Fingers and stones must be kept out of a belt drive on the side of a trench roller by a shallow pan, and this is the pan's side wall. Take x forward and y along the belt from the lower shaft, with depth from the frame's outer face. At (0, 0) sits a bearing flange 180 mm across and 12 proud. A 100 mm roller swings between (-9, 285) and (-70, 300), and a 146 mm pulley at (0, 458) floats 8 mm up and down. Two 16 mm studs stand at (80, 524) and (-70, 524). The pan's flat face lies 75 mm out and will be cut to this wall's outline. The rear drum passes 128 mm from the lower shaft, and its mounting comes to (-114, 144). The frame's top edge crosses the belt line at y = 266; a 5 mm back plate, which lies on the frame's outer face from y = 235 up, closes the pan above it and will be cut 4 mm inside this wall's outline. No gap to the frame or the back plate may exceed 4 mm. 200 a year.

The wall follows the drive as closely as its moving parts allow. It is one strip of 2 mm S235, laser-cut and rolled at four corners, so there is a single seam, set at the top.

- Round the lower shaft the outside radius is 95, which leaves 3 mm inside to the bearing flange and 33 outside to the rear drum.
- Round the roller's outermost place it is 57, with 5 mm to spare inside.
- Round each stud it is 32. That puts the top 23 mm over the upper pulley, enough for its 8 mm of float.

Straight runs join the corners; the rear one passes 3 mm from the drum's mounting. The strip is 73 deep, so it ends 2 mm short of the frame: too narrow for a finger, yet it never rubs. Above the frame it laps the back plate's edge by 3 mm, with the same 2 mm between them.

CAD program (build123d, mm):

```python
"""Guard rim. One strip, with its seam at the top; z = 0 on the guard's face."""

from math import acos, atan2, cos, hypot, radians, sin
from build123d import *

DOWN = (0, 0, -1)
EXCITER_X, EXCITER_Z = 60, 305
DECK_Z = 600
ENGINE_PLATE_T = 15
CRANK_HEIGHT = 145
SHIM, SHIM_SEAT = (35, 2), (38, 1)  # shim packs on milled seats set the crank level with the layshaft, within 0.05
ENGINE_BASE = DECK_Z + ENGINE_PLATE_T - SHIM_SEAT[1] + SHIM[1]
CRANK_X = 100
CRANK_Z = ENGINE_BASE + CRANK_HEIGHT
BELT_SPAN = hypot(CRANK_X - EXCITER_X, CRANK_Z - EXCITER_Z)
JOCKEY_PIVOT = (-70, 170)
JOCKEY_ARM = 130
GUARD_T = 2
GUARD_GAP = 2
GUARD_SEAM = 1
GUARD_POST_L = 75
GUARD_STUDS = [(80, BELT_SPAN + 66), (-70, BELT_SPAN + 66)]
GUARD_ROUNDS = [(0, 0, 95), *[(x, y, 32) for x, y in GUARD_STUDS], (JOCKEY_PIVOT[0], JOCKEY_PIVOT[1] + JOCKEY_ARM, 57)]


def wrap(*wheels):
    """The closed line round circles (x, y, radius), taken anticlockwise; one with a negative radius lies outside it."""
    rim = lambda w, a: (w[0] + w[2] * cos(a), w[1] + w[2] * sin(a))
    pairs = list(zip(wheels, wheels[1:] + wheels[:1]))
    normals = [atan2(b[1] - a[1], b[0] - a[0]) - acos((a[2] - b[2]) / hypot(b[0] - a[0], b[1] - a[1])) for a, b in pairs]
    edges = []
    for (a, b), leave, turn in zip(pairs, normals, normals[1:] + normals[:1]):
        middle = leave + (turn - leave) % radians(360 if b[2] > 0 else -360) / 2
        edges += [Edge.make_line(rim(a, leave), rim(b, leave)), Edge.make_three_point_arc(rim(b, leave), rim(b, middle), rim(b, turn))]
    return Wire(edges)


CUT = Mode.SUBTRACT


def guard_outline(inset=0):
    return Face(wrap(*[(x, y, radius - inset) for x, y, radius in GUARD_ROUNDS]))


with BuildPart() as p:
    with BuildSketch():
        add(guard_outline())
        add(guard_outline(GUARD_T), mode=CUT)
        with Locations((0, BELT_SPAN)):
            Rectangle(GUARD_SEAM, BELT_SPAN, align=(Align.CENTER, Align.MIN), mode=CUT)
    extrude(amount=GUARD_POST_L - GUARD_GAP, dir=DOWN)

result = p.part
```
